- Closes the open side of a moulded tray on a mop wringer, keeping fingers and mop strings out of a moving crank and links.
- Coordinates in mm, (forward, up), from the tube on which the wringer hangs.
- Tray's edge, as corners: (-8, 151), (70, 207), (168, 204), (207, 50), (203, -4), (192, -5), (181.5, -115), (21, -115), (22, -79) and, past the hook, (-22, 21). The first three are broad curves, of 70, 135 and 42 mm radius.
- Between (22, -79) and (-22, 21) the tray runs on into the hook that hangs it on the tube, 20 mm across. Two ribs as high as the edge shut the hook off from the works: (23.3, -82), (25.3, -2), (12.4, -2) and (-8, 11.6), (-20.6, 16). Between them the hook's throat is solid out to 14 mm from the tube's axis.
- Window through the tray, to stay open: (153, 153), (168, 153), (193, 50), (145, 51).
- Bosses for 4.2 mm tapping screws: (-11, 24), (25, 160), (87, 192), (159, 183), (195, 25), (35, -103), (166, -103).
- The works come within 0.5 mm of the edge's plane: two loose pivot tubes, at (85, -81) and (119, -81), which only the covers on both sides keep from sliding out.
- Splashed daily; removed only for greasing. 5,000 a year.

With the works only 0.5 mm below the tray's edge, nothing may project inward. The cover is therefore a flat plate that lies on the edge, with no skirt or ribs behind it.

It guards and carries no working load, so plain PP does, 3 mm thick. Seven screws hold it close to the tray all round. Their holes are 4.8 mm, which gives the 4.2 mm screws 0.3 mm all round for the shrinkage of two large mouldings.

The outline follows the tray's edge, and steps down round the tube where the tray runs on into its hook. A straight cut from (24, 4) to (-22, 21) would run too high there: it would leave a three-cornered hole about 9 mm wide and 10 mm high in front of the tube, and a slot of about 3 mm behind it, where a mop string could get in to the works. The edge therefore turns at (24, -4), (12.5, -4), (12.5, 12), (-8, 12) and (-22, 16), the third with a radius of 12 mm and the others of 3 mm, so that the 2 mm rounding of the outer edges can run round them. It lies on the ribs and the throat's wall, and clears the tube by 2 mm.

The window is cut 0.4 mm smaller all round than its nominal outline, because the tray's own opening narrows by about that much toward the cover. The two then meet flush.

The outer edges are rounded by 2 mm, as hands and wet mops brush past them. An injection mould gives outline, window and screw holes in one shot.

The model, in OpenSCAD:

```openscad
// Near cover.

$fn = 96;

WALL = 3;
CHEEK_SHAPE = [[-8, 151, 70], [70, 207, 135], [168, 204, 42], [207, 50, 20], [203, -4, 5], [192, -5, 4], [181.5, -115, 12], [21, -115, 12]];
COVER_NOTCH = [[24, -4, 3], [12.5, -4, 3], [12.5, 12, 12], [-8, 12, 3], [-22, 16, 3], [-22, 21, 5]];  // on the hook's ribs and its throat's wall
WINDOW = [[153, 153, 8], [168, 153, 8], [193, 50, 9], [145, 51, 14]];
WINDOW_INSET = 0.4;
COVER_SCREWS = [
    [-11, 24], [25, 160], [87, 192], [159, 183], [195, 25],
    [35, -103], [166, -103]
];
SCREW_CLEAR = 4.8;
FILLET = 2;

ARC_STEPS = 24;     // facets per outline corner
FILLET_STEPS = 16;  // facets across the edge fillet
eps = 0.01;

function unit(v) = v / norm(v);
function xy(corner) = [corner[0], corner[1]];

// The points of a closed outline from clockwise [x, y, radius] corners, moved inwards by inset.
function outline(corners, inset = 0) = [
    for (i = [0 : len(corners) - 1])
        let (
            n = len(corners),
            corner = xy(corners[i]),
            radius = corners[i][2],
            back = unit(xy(corners[(i + n - 1) % n]) - corner),
            ahead = unit(xy(corners[(i + 1) % n]) - corner),
            half = acos(back * ahead) / 2,
            inward = unit(back + ahead),
            center = corner + inward * radius / sin(half),
            side = sign(cross(back, ahead)),  // 1 at outer corners, -1 at inner ones
            middle = atan2(-inward[1], -inward[0])
        )
        for (k = [0 : ARC_STEPS])
            let (a = middle + side * (90 - half) * (1 - 2 * k / ARC_STEPS))
            center + (radius - side * inset) * [cos(a), sin(a)]
];

// [z, distance from the edge] up the fillet of the top face.
fillet_levels = [
    for (k = [0 : FILLET_STEPS])
        let (a = 90 * k / FILLET_STEPS)
        [WALL - FILLET + FILLET * sin(a), FILLET * (1 - cos(a))]
];

// A solid through the outline at each [z, inset] level, from the bottom up.
module loft(corners, levels) {
    n = len(corners) * (ARC_STEPS + 1);
    top = (len(levels) - 1) * n;
    polyhedron(
        points = [
            for (level = levels)
                for (p = outline(corners, level[1]))
                    [p[0], p[1], level[0]]
        ],
        faces = concat(
            [[for (i = [0 : n - 1]) n - 1 - i]],
            [[for (i = [0 : n - 1]) top + i]],
            [
                for (j = [0 : len(levels) - 2])
                    for (i = [0 : n - 1])
                        let (a = j * n + i, b = j * n + (i + 1) % n)
                        for (face = [[a, b, b + n], [a, b + n, a + n]])
                            face
            ]
        ),
        convexity = 10
    );
}

module cover() {
    difference() {
        loft(concat(CHEEK_SHAPE, COVER_NOTCH), concat([[0, 0]], fillet_levels));

        // window, flared by the fillet
        loft(WINDOW, concat(
            [[-eps, WINDOW_INSET]],
            [for (level = fillet_levels) [level[0], WINDOW_INSET - level[1]]],
            [[WALL + eps, WINDOW_INSET - FILLET]]
        ));

        for (p = COVER_SCREWS)
            translate([p[0], p[1], -eps])
                cylinder(d = SCREW_CLEAR, h = WALL + 2 * eps);
    }
}

cover();
```
